In a 500 g balance this lever cuts the load to a tenth before a coil balances it. Positions are from the pivot axis.

- Pivot: two upright strips, 0.1 mm thick, at x = ±26, each screwed on 6 mm below the axis.
- Load: a 0.1 mm strip pulls down 8 mm in front, screwed on 6 mm above the axis. It always holds up the carrier and pan, about 1.4 N; the load adds 5 N in use and 10.3 N at most.
- Coil former: 31 mm across, 80 mm behind, its seat 4.5 mm up. Two M3 screws, 7 mm before and behind its centre, must allow centring by a 4 mm pin, put through the lever and the former's middle while they are tightened.
- Stop: a 6 mm bush, 109 mm behind, with faces 2 and 10 mm up. Allow 1 mm of play each way.
- Sensor vane: screwed on 120 mm behind, 4 mm to the right, 1 mm down.
- Counterweights: two, 18 mm across, in front at x = ±14.6, 1.3 mm down.
- The load carrier, 15 mm wide, passes through from 2 to 28 mm behind.
- A fixed plate lies 10.5 mm above the axis.
- Non-magnetic; 3,000 a year.

What counts here is the ratio of the arms and a light long arm; strength is easily had. I die-cast the lever in aluminium A380, which is light and non-magnetic, and mill only the faces where something is clamped.

The short arm is a milled step of 7.9 mm between the front face and the ears' rear faces. Half the thickness of each strip adds 0.1 mm, which makes 8 mm.

The beam is 6 mm deep, 4.5 mm over the coil, and 8 to 14 mm wide. It opens into a window round the carrier, with at least 1 mm clear. Two side bars of about 5.2 mm remain. At 1.4 + 10.3 = 11.7 N they see 11.7 x 8 / (2 x 5.2 x 6² / 6) = 1.5 MPa.

Two cheeks hang from the head. They hold the counterweights in front and carry the ears, which reach below the axis to the pivot strips.

The coil's screws pass through 3.8 mm holes, so the former can shift while it is centred. A 5 mm hole between them clears the centring pin. The stop's hole is 6.4 mm and limits sideways movement to 0.2 mm.

The part in CadQuery (millimetres):

```python
"""Lever. The pivot axis lies at y = 10, z = 49; y runs to the rear and z up.
The step from the load strip's face, in front, to the ears' faces, behind, sets the short arm."""

from math import radians, tan
import cadquery as cq


def pairs(*points):
    return [(side * x, *rest) for x, *rest in points for side in (-1, 1)]


PIVOT_T = 0.1
FLEX_PITCH = 12
NOSE_Y = 2
PIVOT_Y = 10
COIL_Y = 90
PIVOT_X = 26
PIVOT_Z = 49
LEVER_Z = 52
LEVER_T = 6
BEAM_W = 8
VANE_Y = 130
VANE_Z = 48
LEVER_MID, LEVER_TOP, COIL_SEAT_Z = LEVER_Z + LEVER_T / 2, LEVER_Z + LEVER_T, LEVER_Z + 1.5
STOP_Y = 119
STOP_D, STOP_PLAY = 6, 0.2  # sideways the lever meets its stop long before the coil, with 0.5, meets the magnet
POISE_X = 14.6
POISE_Z = 47.7
DOWEL_D = 4
COIL_D = 31
COIL_SCREW_Y = 7
CARRIER_W = 15
CARRIER_Y = (12, 38)


def block(x0, x1, y0, y1, z0, z1, angle):
    """A box that narrows from z0 to z1; a negative angle widens it."""
    d = 2 * abs(z1 - z0) * tan(radians(angle))
    w, h = abs(x1 - x0), abs(y1 - y0)
    return (
        cq.Workplane("XY", origin=((x0 + x1) / 2, (y0 + y1) / 2, z0))
        .rect(w, h)
        .workplane(offset=z1 - z0)
        .rect(w - d, h - d)
        .loft(ruled=True)
    )


HALF_PITCH = FLEX_PITCH / 2
CAST_DRAFT = 1.5
EAR_Z = PIVOT_Z - HALF_PITCH
HINGE_L = 4


def mirrored(half):
    return half + [(-x, *rest) for x, *rest in half[::-1]]


def tapped(at, way, d, depth):
    """A tapped through hole from its mouth: the thread at its major diameter."""
    return cq.Workplane(cq.Plane(origin=at, normal=way)).circle(d / 2).extrude(depth)


def rounded(corners):
    """An outline from corners (x, y), or (x, y, radius) where they are round."""
    plan = cq.Face.makeFromWires(cq.Wire.makePolygon([cq.Vector(c[0], c[1], 0) for c in corners], close=True))
    for x, y, radius in (c for c in corners if len(c) > 2):
        corner = min(plan.Vertices(), key=lambda v: (v.Center() - cq.Vector(x, y, 0)).Length)
        plan = plan.fillet2D(radius, [corner])
    return plan.outerWire()


HEAD_HALF, CHEEK_X, EAR_HALF, EAR_Y, VANE_LUG_Z = 19.5, 10, PIVOT_X + 4.5, 3, VANE_Z - 4
EAR_BOTTOM, EAR_TOP, EAR_FACE_Y = EAR_Z - 4, PIVOT_Z - HINGE_L / 2, PIVOT_Y - PIVOT_T


def over_ears():
    """The room over the lever's ears, where the pivot flexures rise."""
    return [block(s * (HEAD_HALF + 0.5), s * (EAR_HALF + 3), NOSE_Y - 3, PIVOT_Y + 4, EAR_TOP, LEVER_TOP, -3) for s in (-1, 1)]


def lever_casting():
    """A beam with a window for the carrier. Two cheeks hang from its head and carry the counterweights and the ears."""
    w, front, back = BEAM_W / 2, NOSE_Y - 0.8, PIVOT_Y + 0.8
    half = [(HEAD_HALF - 2, front), (HEAD_HALF - 2, back), (14.5, back + 5, 3), (14.5, 43, 4), (w, 54, 8)]
    half += [(w, COIL_Y - 16, 5), (w + 2, COIL_Y - 12, 5), (w + 2, STOP_Y - 7, 3), (w + 3, STOP_Y - 4, 3), (w + 3, STOP_Y + 4, 3), (w, STOP_Y + 7, 2), (w, VANE_Y + 4, 1)]
    top = rounded(mirrored(half))
    bottom = top.offset2D(-LEVER_T * tan(radians(3)), "intersection")[0]
    beam = cq.Solid.makeLoft([top.moved(cq.Location((0, 0, LEVER_TOP))), bottom.moved(cq.Location((0, 0, LEVER_Z)))])

    window = (
        cq.Workplane("XY", origin=(0, sum(CARRIER_Y) / 2, LEVER_Z))
        .placeSketch(cq.Sketch().rect(CARRIER_W + 3.6, CARRIER_Y[1] - CARRIER_Y[0] + 3).vertices().fillet(1.5))
        .extrude(LEVER_T, taper=4)
    )
    casting = cq.Workplane(obj=beam).cut(window)
    for s in (-1, 1):
        casting = casting.union(block(s * CHEEK_X, s * (HEAD_HALF + 1), front, back, LEVER_TOP, EAR_BOTTOM, CAST_DRAFT))
        casting = casting.union(block(s * (HEAD_HALF - 2), s * EAR_HALF, EAR_Y, back - 0.3, EAR_TOP, EAR_BOTTOM, CAST_DRAFT))
    casting = casting.union(block(-2.5, w + 0.8, VANE_Y - 4.2, VANE_Y + 4.2, LEVER_TOP, VANE_LUG_Z, CAST_DRAFT))
    for room in over_ears():
        casting = casting.cut(room)
    return casting


COIL_SCREWS = [(0, COIL_Y + s * COIL_SCREW_Y) for s in (-1, 1)]
LEVER_BORES = [(at, 3.8) for at in COIL_SCREWS] + [((0, COIL_Y), DOWEL_D + 1), ((0, STOP_Y), STOP_D + 2 * STOP_PLAY)]
LEVER_THREADS = (  # mouth, way, depth to beyond the far face
    [((0, NOSE_Y, LEVER_MID), (0, 1, 0), 9.5), ((BEAM_W / 2, VANE_Y, VANE_Z), (-1, 0, 0), 7)]
    + [((x, NOSE_Y, z), (0, 1, 0), 9) for x, z in pairs((PIVOT_X, EAR_Z), (POISE_X, POISE_Z))]
)

lever = lever_casting()
milled = [(-40, 40, 0, NOSE_Y, EAR_BOTTOM, LEVER_TOP), (-40, 40, EAR_FACE_Y, PIVOT_Y + 2, EAR_BOTTOM, EAR_TOP + 0.5)]
milled += [(-20, 20, COIL_Y - COIL_D / 2 - 1, COIL_Y + COIL_D / 2 + 1, LEVER_Z, COIL_SEAT_Z), (BEAM_W / 2, 10, VANE_Y - 5, VANE_Y + 5, VANE_LUG_Z, LEVER_Z)]
for cut in milled:
    lever = lever.cut(block(*cut, 0))
for at, d in LEVER_BORES:
    lever = lever.cut(cq.Workplane("XY", origin=(*at, LEVER_Z)).circle(d / 2).extrude(LEVER_T))
for at, way, depth in LEVER_THREADS:
    lever = lever.cut(tapped(at, way, 3, depth))

result = lever
```
